This is the front floor of a driverless cart, 100 mm above the ground. Measured from the midpoint between the drive wheels (x to the tail, y to the right, mm), it carries casters at (−270, ±204), each on four M8 at ±23 by ±35.5, with up to 500 N on a wheel that trails its swivel axis by 25; posts at (−205, ±250); wheel covers from x = −100, y = ±170 to ±292; a motor cover from x = −40 between them; scanner feet, M5, at (−370 ±25, ±55); a tray, M5, at x = −215 and −122, y = ±179; and M4 units at (−258, −138 and −86) and (−181 and −119, ±215), the right one a loudspeaker facing down. A 2 mm skin on 5 mm tabs surrounds it, outer faces at x = −430 and y = ±300, corner radius 155; wheels leave sideways, a 3 mm cable rises at (−256, −288), and 200 are needed yearly.

The plate has to join many bolted and welded neighbours in one plane, so I cut it from 5 mm S235 by laser and weld the frame onto it. A caster sits 80 mm from its post, and its wheel can trail 25 mm farther out. If only a strip as wide as its bolt pattern carries the load, it sees 500 N × 105 mm / (71 × 5² / 6 mm³) = 177 MPa, under the steel's 235.

The edge runs 7 mm inside the skin's outer face, which is the tab plus the skin. At full width the plate stops at x = −92, which leaves the wheel wells open to the side. Between the wells a tongue 352 mm wide runs on to x = −36, under the motor cover's front wall.

Casters and scanner bolt through clearance holes. The tray and the small units screw into threads in the plate, so they need no nuts underneath. The left edge is cut back to y = −281 ahead of x = −249 to let the cable rise, and six 6 mm holes let the loudspeaker be heard. Powder coating with the welded frame keeps off mop water.

CAD program (FreeCAD, mm):

```python
"""Chassis plate. x and y are the brief's; z = 0 is its underside, 100 above the ground."""

import math
import FreeCAD as App
import Part
from FreeCAD import Vector

CLEAR = {5: 5.5, 8: 9}  # ISO 273 clearance holes
SIDES = (-1, 1)  # left, right
NOSE = -430
TAIL = 400
HALF = 300
NOSE_R, TAIL_R = 155, 75
SCANNER_X = -370
CHASSIS_Z, PLATE, CHASSIS_INSET = 100, 5, 7
CHASSIS_TOP = CHASSIS_Z + PLATE
ROOF = 182
WELL_X, WELL_Y, MOTOR_SLOT = (-92, 118), 176, (-36, 46)
NOSE_LEAD_AT = (-256, -288)
LEAD_NOTCH = 14
CASTER_HOLES = [(a * 23, b * 35.5) for a in SIDES for b in SIDES]
CASTERS = {"front left": (-270, -204, -115), "front right": (-270, 204, 0), "rear left": (310, -226, 0), "rear right": (310, 226, 0)}  # x, y, swivel
CASTER_BOLTS = [(x + a, y + b) for x, y, _ in CASTERS.values() for a, b in CASTER_HOLES]
FRONT_BOLTS = CASTER_BOLTS[:8]
BATTERY_X = 200
CRADLE_SCREWS = [(BATTERY_X + a * 85, s * 139) for a in SIDES for s in SIDES]
STRAP_SCREWS = [(BATTERY_X, s * 139) for s in SIDES]
TRAY_SCREWS = [(x, s * 179) for x in (-215, -122) for s in SIDES]
GYRO_AT, GYRO_EARS, SPEAKER_AT, SPEAKER_EARS, FUSE_AT, FUSE_EARS = (-258, -112), 52, (-150, 215), 62, (332, 40), 62
JUNCTIONS = [(-150, -215, CHASSIS_TOP), (230, -218, ROOF)]
JUNCTION_EARS = 62
SCANNER_FEET = [(a * 25, s * 55) for a in SIDES for s in SIDES]


def ears(span, at=(0, 0)):
    return [(at[0], at[1] + s * span / 2) for s in SIDES]


def lengthwise(span, at):
    """Two ears along x."""
    return [(at[0] + s * span / 2, at[1]) for s in SIDES]


def shifted(places, by):
    return [(x + by[0], y + by[1]) for x, y in places]


def hole(shape, d, zs, at):
    return shape.cut([Part.makeCylinder(d / 2, zs[1] - zs[0], Vector(x, y, zs[0])) for x, y in at])


def outline(corners):
    """A face through corners (x, y), or (x, y, radius) where they are round."""
    points = [Vector(c[0], c[1], 0) for c in corners]
    bends = []
    for i, c in enumerate(corners):
        p = points[i]
        if len(c) < 3:
            bends.append([p])
            continue
        r = c[2]
        u = (points[i - 1] - p).normalize()
        v = (points[(i + 1) % len(points)] - p).normalize()
        half = u.getAngle(v) / 2
        reach = r / math.tan(half)
        middle = p + (u + v).normalize() * (r / math.sin(half) - r)
        bends.append([p + u * reach, middle, p + v * reach])
    edges = []
    for i, bend in enumerate(bends):
        edges.append(Part.LineSegment(bends[i - 1][-1], bend[0]).toShape())
        if len(bend) == 3:
            edges.append(Part.Arc(*bend).toShape())
    return Part.Face(Part.Wire(edges))


def raise_to(face, height):
    return face.extrude(Vector(0, 0, height))


def plan(inset):
    """The body seen from above, as corners from the left of the tail round the nose."""
    front, side, rear = NOSE + inset, HALF - inset, TAIL - inset
    return [(rear, -side, TAIL_R - inset), (front, -side, NOSE_R - inset), (front, side, NOSE_R - inset), (rear, side, TAIL_R - inset)]


NOSE_BOX_SCREWS = lengthwise(JUNCTION_EARS, JUNCTIONS[0])
UNIT_SCREWS = ears(GYRO_EARS, GYRO_AT) + lengthwise(SPEAKER_EARS, SPEAKER_AT) + ears(FUSE_EARS, FUSE_AT) + NOSE_BOX_SCREWS
CHASSIS_TAPS = {4: UNIT_SCREWS, 5: TRAY_SCREWS + CRADLE_SCREWS + STRAP_SCREWS}


def chassis(way):
    """The floor ahead of the motors (-1) or behind them (1). The wheel wells are open to the sides, so that a wheel comes off in place."""
    slot, well = MOTOR_SLOT[way > 0], WELL_X[way > 0]
    edge = [(2 * way * TAIL, HALF), (well, HALF), (well, WELL_Y, PLATE), (slot, WELL_Y, PLATE)]
    body = raise_to(outline(plan(CHASSIS_INSET)), PLATE)
    floor = body.common(raise_to(outline(edge + [(c[0], -c[1], *c[2:]) for c in edge[::-1]]), PLATE))
    for size, places in chassis_taps(way).items():
        floor = hole(floor, size, (0, PLATE), places)
    return floor


def chassis_taps(way):
    return {size: [p for p in places if p[0] * way > 0] for size, places in CHASSIS_TAPS.items()}


part = chassis(-1)
part = hole(part, CLEAR[8], (0, PLATE), FRONT_BOLTS)
part = hole(part, CLEAR[5], (0, PLATE), shifted(SCANNER_FEET, (SCANNER_X, 0)))
x, y = (c + LEAD_NOTCH / 2 for c in NOSE_LEAD_AT)
part = part.cut(raise_to(outline([(x, -HALF), (x, y, PLATE), (NOSE, y), (NOSE, -HALF)]), PLATE))
sound = [(12 * math.cos(math.radians(a)), 12 * math.sin(math.radians(a))) for a in range(0, 360, 60)]
part = hole(part, 6, (0, PLATE), shifted(sound, SPEAKER_AT))

result = part.removeSplitter()
Part.show(result)
```
